This part closes a pipette's piston seal and, when the tip holder is unscrewed, keeps the 7 mm piston, its flange and its spring together. From the seal housing's rim (13.5 mm outside, 9.67 mm bore) the groove's floor is 2.35 mm down and the squeezed O-ring 1.6 mm high; the spring, 11.2 mm outside with 0.8 mm wire, pushes 5.2 N at 28 mm length against the flange's shoulder at +29.5 mm, and the 11.6 mm flange has its top at +33 mm, dished inside a 10.6 mm rim. The flange works 8.5 mm downward and needs at least 0.75 mm free above; room is 18 mm across up to +5 mm and 16.5 mm above that, the unit is steamed at 121 °C, and 20,000 are wanted each year.

PVDF stands the steam and is springy enough for snap arms. A 17.6 mm disc, 1.5 mm thick, sits on the housing's rim, so the spring presses on the rim and not on the rubber. A spigot 0.7 mm deep closes the groove to 1.65 mm, which leaves the ring 0.05 mm of axial play. A 9.2 mm hub centres the spring.

Two arms, 4 mm wide and 1.5 mm thick, rise outside the spring with 11.8 mm between them, which also guides the flange. Their claws wait 1.5 mm above it. The claws' undersides are raked 20° and reach into the dish, so the spring's pull draws the arms shut.

To let the flange in, each arm spreads about 1.3 mm over a 33 mm length: 1.5 × 1.5 × 1.3 / 33² = 0.3% strain. The arms measure 14.8 mm across outside, within the room given.

CAD program (CadQuery, mm):

```python
"""Seal support. The disc lies on z = 0, on the gland's rim; its spigot closes the O-ring's groove without loading the ring."""

import math
import cadquery as cq

DRAFT = 0.55  # degrees, on the long faces that a core or a mould half slides along
SLOPE = math.tan(math.radians(DRAFT))
PLAY = 0.2  # on the diameter of moulded guides
PISTON_D = 7
HANDLE_Z = 91.5
MOUTH_H = 16
SEAL_CORD, SEAL_SQUEEZE = 1.5, 0.11  # O-ring of 60 Shore A in a film of silicone grease: it grips the piston with 6 N and drags about 1 N
GLAND_D = PISTON_D + 2 * SEAL_CORD * (1 - SEAL_SQUEEZE)
GLAND_H = 3
GLAND_LEAD = 0.7
FLANGE_D = 11.6
FLANGE_T = 3.5
FLANGE_LAND = 0.5
HUB_D = 9.2
HUB_H = 4
SUPPORT_D, SUPPORT_T = 17.6, 1.5
ARM_X, ARM_T, ARM_W = (FLANGE_D + PLAY) / 2, 1.5, 4  # the arms guide the flange, and clear the 16.5 room by 0.85 a side
CLAW_X, CLAW_H, CLAW_RAKE, CLAW_GAP = 4.5, 3.5, 20, 1.5  # rake in degrees; the gap covers the 0.75 that the flange needs free above it
RETURN_SPRING = dict(wire=0.8, outer=11.2, active_coils=16, free_length=54, fitted_length=28)  # 5.2 N at rest
RIM_Z = HANDLE_Z + MOUTH_H
GLAND_Z = RIM_Z + GLAND_H
RETURN_Z = GLAND_Z + SUPPORT_T
FLANGE_Z = RETURN_Z + RETURN_SPRING["fitted_length"] - HUB_H
CLAW_Z = FLANGE_Z + HUB_H + FLANGE_T + CLAW_GAP - GLAND_Z  # on the support

hole, top, spigot = (PISTON_D + PLAY) / 2, SUPPORT_T + HUB_H, (GLAND_D - PLAY) / 2
rake, outside = math.tan(math.radians(CLAW_RAKE)), ARM_X + ARM_T
touch = math.sqrt((FLANGE_D / 2 - FLANGE_LAND) ** 2 - (ARM_W / 2) ** 2)  # where a claw's edges meet the dish's rim
tip, root = [(x, CLAW_Z + (x - touch) * rake) for x in (CLAW_X, ARM_X)]

# Two arms keep piston and spring together when the cone is off; raked claws reach into the flange's dish, so the spring draws them shut
arms = (
    cq.Workplane("XZ")
    .polyline([
        (ARM_X, 0), (outside, 0), (outside, CLAW_Z + 1), (ARM_X + ARM_T / 2, CLAW_Z + CLAW_H),
        (ARM_X, CLAW_Z + CLAW_H), (CLAW_X, CLAW_Z + 0.5), tip, root])
    .close()
    .extrude(ARM_W / 2, both=True)
    .intersect(cq.Workplane("XY").circle(outside).extrude(CLAW_Z + CLAW_H))
    .mirror("YZ", union=True)
)

support = (
    cq.Workplane("XZ")
    .polyline([
        (hole, -GLAND_LEAD), (spigot, -GLAND_LEAD), (spigot, 0), (SUPPORT_D / 2, 0), (SUPPORT_D / 2, SUPPORT_T),
        (HUB_D / 2, SUPPORT_T), (HUB_D / 2, top), (hole + 0.4, top), (hole + top * SLOPE, top - 0.8)])
    .close()
    .revolve(360, (0, 0, 0), (0, 1, 0))
    .union(arms)
)

result = support
```
